- Two jobs under a toy quadcopter: hold a slide-in battery, and hold the folding rear ducts in their flight position.
- Datum: x forward from the front rotors, y left, z up; the frame's underside is z = 28.5.
- Battery: x −31.1 to −12.3, y ±21, z 16.3 to 28.3. It enters from −y against a fixed stop. A tooth under it, 0.9 deep and 6 wide, has its square face at x = −21.7, y = −9.5, looking back to the mouth. Release by fingernail.
- Fixing: 1.4 x 10 screws at (−6.3, 0) and (−35.5, 0), into recesses 3.2 across and 0.9 deep.
- Fold axle: x = −53.5, z = 32. Its 3.8 mm wide cam has a flight notch 3.1 below the axis, a crest 4.05 below and, past the crest, a deeper notch for the raised ducts, 2.4 below the axis once they are up. It wants about 4 N upward in flight.
- Frame rails 4.8 apart flank this cam from x = −42 aft.
- Lowest allowed point: z = 13.1, while the craft sits in its foam hull with the rear ducts raised. It is lifted out before the ducts fold or the battery moves.
- 100,000 a year.

Both jobs need a spring, and ABS can be both spring and channel, so one injection moulding does it all.

The channel has a 1.2 mm floor, 1 mm walls and 0.2 mm of play round the battery. A tongue 8 mm wide is cut free in the floor. Its square hook rises behind the battery's tooth with 0.3 mm of room, and a tab at its end lets a nail draw it down.

The rear ear runs on as the detent finger, 15.7 mm from root to tooth. It tapers from 7 x 2.8 mm, which spreads the bending, and is 4.4 wide between the rails. In the flight notch it stays bent by 0.5 mm and presses with an estimated 3.8 N. On the crest that becomes 11 N, and the stress peaks near 29 MPa where the finger has narrowed. The tooth's aft flank is the flatter one, at 32°, because the cam pushes it toward the finger's root on leaving the raised notch and must not lock there. Out of the flight notch the cam rides over the fore flank, at 58°, and pulls the finger aft.

Short spigots round both screws locate the bay.

The part in build123d (millimetres):

```python
"""Battery bay. The channel under the frame that the battery slides into, with a catch in its floor and the fold's detent finger behind it."""

from math import copysign, radians, tan
from build123d import *

RIM_Z = 35
FOLD_X, FOLD_Z = -53.5, 32
WALL = 1.0
DRAFT = 0.8
PLAY = 0.1  # least clearance between mouldings
DUCT_DEPTH = 6.5
FLOOR_Z = RIM_Z - DUCT_DEPTH
RAIL_X = (-62.5, -42)
CAM_W = 3.8
SEAT_DEPTH = 3.1
FINGER_W, FINGER_ROOT_W, FINGER_T, FINGER_TIP_T, TOOTH_FLAT = 4.4, 7, 2.8, 1.3, 0.5
FINGER_PRELOAD = 0.5  # in flight the finger stays bent so far and presses with 3.8 N (11 N on the crest); raised it rests, and the hull steadies the rings
TOOTH_TOP = FOLD_Z - SEAT_DEPTH + FINGER_PRELOAD
TOOTH_AFT, TOOTH_FORE = 32, 58  # the slopes of its flanks; the aft one, which the axle presses into the finger, is flatter so that it cannot lock
CLEAR_D = 1.6
BOSS_D = 3.1
BODY_SCREWS = [(-6.3, 0), (-35.5, 0)]
SPIGOT_H = 0.8
PACK_X = (-31.1, -12.3)
PACK_Z = (16.3, 28.3)
BAY_PLAY, BAY_T, EAR_W = 0.2, 1.2, 4.6
BAY_FLOOR = PACK_Z[0] - BAY_PLAY
CATCH_X, CATCH_Y, CATCH_ROOT_Y, CATCH_TAB_Y, CATCH_W, CATCH_H = -21.7, -9.5, 2.5, -14, 8, 0.9
CATCH_ROOM = 0.3  # between the hook and the battery's tooth, with the battery at its stop


def lean(height, angle=DRAFT):
    return height * tan(radians(angle))


def block(xs, ys, zs, taper=0.0):
    """A box between limits, drafted from the first of zs toward the second."""
    with BuildPart() as part:
        with BuildSketch(Plane.XY.offset(zs[0])):
            with Locations((sum(xs) / 2, sum(ys) / 2)):
                Rectangle(abs(xs[1] - xs[0]), abs(ys[1] - ys[0]))
        extrude(amount=zs[1] - zs[0], taper=taper)
    return part.part


def turned(profile, arc=(0, 360)):
    """An (r, z) outline revolved about z."""
    with BuildPart() as part:
        with BuildSketch(Plane.XZ.rotated((0, 0, arc[0]))):
            Polygon(*profile, align=None)
        revolve(axis=Axis.Z, revolution_arc=arc[1] - arc[0])
    return part.part


def post(d, zs, taper=DRAFT):
    """A round post or hole, d across at the first of zs."""
    return turned([(0, zs[0]), (d / 2, zs[0]), (d / 2 - lean(abs(zs[1] - zs[0]), taper), zs[1]), (0, zs[1])])


def plate(side_view, width, y=0.0):
    """An (x, z) outline, width thick about y."""
    with BuildPart() as part:
        with BuildSketch(Plane.XZ.offset(-y)):
            Polygon(*side_view, align=None)
        extrude(amount=width / 2, both=True)
    return part.part


def spigot(root, tip):
    """The chamfered end of a boss."""
    r, way = BOSS_D / 2, copysign(0.25, tip - root)
    return turned([(0, root), (r + lean(abs(tip - root)), root), (r, tip - way), (r - 0.25, tip), (0, tip)])


def span(half, about=0.0):
    return (about - half, about + half)


def flank(depth, slope):
    """How far from its middle a flank of the detent's tooth lies, so deep under its top."""
    return TOOTH_FLAT / 2 + depth / tan(radians(slope))


BAY_X = (PACK_X[0] - BAY_PLAY, PACK_X[1] + BAY_PLAY)
BAY_MOUTH_Y, BAY_FRONT_Y, BAY_REAR_Y = -7, 7, 13
EAR_Z = FLOOR_Z - FINGER_T
FINGER_ROOT_X = BODY_SCREWS[1][0] - EAR_W / 2
CATCH_SEAT_Z = PACK_Z[0] - CATCH_H - PLAY


def detent_finger():
    """The bay's rear ear runs on aft as a tapered spring; its tooth lies in a notch of the axle."""
    aft, fore = (flank(TOOTH_TOP - FLOOR_Z, slope) for slope in (TOOTH_AFT, TOOTH_FORE))
    tip, wall = FOLD_X - aft, BAY_X[0] - WALL / 2 - 0.2
    plan = [(wall, FINGER_ROOT_W / 2), (FINGER_ROOT_X, FINGER_ROOT_W / 2), (RAIL_X[1] + 0.5, FINGER_W / 2), (tip, FINGER_W / 2)]
    with BuildPart() as part:
        with BuildSketch(Plane.XY.offset(EAR_Z)):
            Polygon(*plan, *[(x, -y) for x, y in plan[::-1]], align=None)
        extrude(amount=FINGER_T)
        add(plate([(FINGER_ROOT_X, EAR_Z), (tip, FLOOR_Z - FINGER_TIP_T), (tip, EAR_Z)], FINGER_ROOT_W + 1), mode=Mode.SUBTRACT)
        add(plate([(FOLD_X + fore, FLOOR_Z), (FOLD_X + TOOTH_FLAT / 2, TOOTH_TOP), (FOLD_X - TOOTH_FLAT / 2, TOOTH_TOP), (tip, FLOOR_Z)], CAM_W))
    return part.part


low, (rear, front), rise = BAY_FLOOR - BAY_T, BAY_X, FLOOR_Z - BAY_FLOOR + BAY_T
with BuildPart() as part:
    with BuildSketch(Plane.XY.offset(low)):
        Polygon((rear - 0.5, BAY_MOUTH_Y), (front + 0.5, BAY_MOUTH_Y), (front + 0.5, BAY_FRONT_Y), (front, BAY_FRONT_Y), (CATCH_X, BAY_REAR_Y), (rear - 0.5, BAY_REAR_Y), align=None)
    extrude(amount=BAY_T)
    for x, way, end in ((front, 1, BAY_FRONT_Y), (rear, -1, BAY_REAR_Y)):
        with BuildSketch(Plane.XY.offset(low)):
            Polygon((x, BAY_MOUTH_Y + 0.6), (x + way * 0.3, BAY_MOUTH_Y), (x + way * WALL, BAY_MOUTH_Y), (x + way * WALL, end), (x, end), align=None)
        with BuildSketch(Plane.XY.offset(FLOOR_Z)):
            x, mouth, end = x + way * lean(rise), BAY_MOUTH_Y - lean(rise), end + lean(rise)
            Polygon((x, mouth + 0.6), (x + way * 0.3, mouth), (x + way * WALL, mouth), (x + way * WALL, end), (x, end), align=None)
        loft(ruled=True)
    # the two ears, each with a spigot round its screw
    add(block((front + 0.7, BODY_SCREWS[0][0]), span(EAR_W / 2), (FLOOR_Z - WALL, FLOOR_Z)))
    add([Pos(*BODY_SCREWS[0]) * post(EAR_W - 0.4, (EAR_Z, FLOOR_Z), 0), detent_finger()])
    for at in BODY_SCREWS:
        add(Pos(*at) * spigot(FLOOR_Z, FLOOR_Z + SPIGOT_H))
        add(Pos(*at) * post(CLEAR_D, (EAR_Z, FLOOR_Z + 1), 0), mode=Mode.SUBTRACT)
    # the catch: a square hook with a ramp, and a tab by which a nail draws it down
    add(block(span(CATCH_W / 2 + 1, CATCH_X), (BAY_MOUTH_Y - 1, CATCH_ROOT_Y), (low - 1, BAY_FLOOR + 1)), mode=Mode.SUBTRACT)
    step, crest, hook, knee = CATCH_SEAT_Z, PACK_Z[0] - 0.05, CATCH_Y - CATCH_ROOM, CATCH_Y + 3
    side = [(CATCH_ROOT_Y, low), (CATCH_ROOT_Y, BAY_FLOOR), (knee, step), (hook, step), (hook, crest), (hook - 0.8, crest), (hook - 0.8 - lean(crest - step, 60), step),
            (CATCH_TAB_Y, step - 0.6), (CATCH_TAB_Y, step - 0.6 - WALL), (hook - 2.4, step - BAY_T), (knee, step - BAY_T)]
    add(Pos(CATCH_X, 0) * Rot(0, 0, 90) * plate(side, CATCH_W))

result = part.part
```
